Two runners carry a spraying drone on the ground, one on each side. Datum for one runner: its middle, with y fore and aft.

- It is held in two rings at y = ±210, each 30 mm long with a 20.1 mm bore. A 3 mm spring pin crosses each ring from side to side, 10° off level, as the legs that carry the rings lean by that much.
- The aircraft needs at least 1.2 m of support fore and aft so as not to tip. Stowed, the runner may be no longer than 1.5 m, with 5 mm of rubber cap beyond each end.
- Foam sleeves with a 19.5 mm bore are pushed on between and outside the rings.
- A hard landing puts 480 N on each ring. On soft ground take the reaction as even along the whole runner.
- Wet soil, fertiliser, hosing.
- 40 a year.

The rings and sleeves call for a straight round bar of 20 mm, so I take drawn tube, 20 × 1.5 mm in 6061-T6, sawn to length and anodised.

At 1,350 mm it gives more than the 1.2 m of support, and with its caps it measures 1,360 mm. The overhang beyond each ring is then the critical part. Two rings bring 960 N, or 0.71 N/mm along the tube, and 450 mm of overhang bends it with 0.71 × 450² / 2 = 72 N m. The section modulus is 375 mm³, so the stress is 192 N/mm², under the alloy's yield.

The only machining is a 3.2 mm hole through both walls at each ring. The holes lie 10° off level, close to mid-height, where a landing stretches the tube little: 192 × sin 10° = 33 N/mm².

The part in CadQuery (millimetres):

```python
"""Skid."""

import cadquery as cq

SKID_L = 1350
SKID_D = 20
SKID_WALL = 1.5
HOOP_Y = 210
PIN_HOLE = 3.2

skid = (
    cq.Workplane("XZ")
    .circle(SKID_D / 2)
    .circle(SKID_D / 2 - SKID_WALL)
    .extrude(SKID_L / 2, both=True)
)
pin_holes = (
    cq.Workplane("YZ")
    .pushPoints([(y, 0) for y in (HOOP_Y, -HOOP_Y)])
    .circle(PIN_HOLE / 2)
    .extrude(SKID_D, both=True)
)
skid = skid.cut(pin_holes)  # 10 degrees off level once fitted, where a landing stretches the tube little

result = skid
```
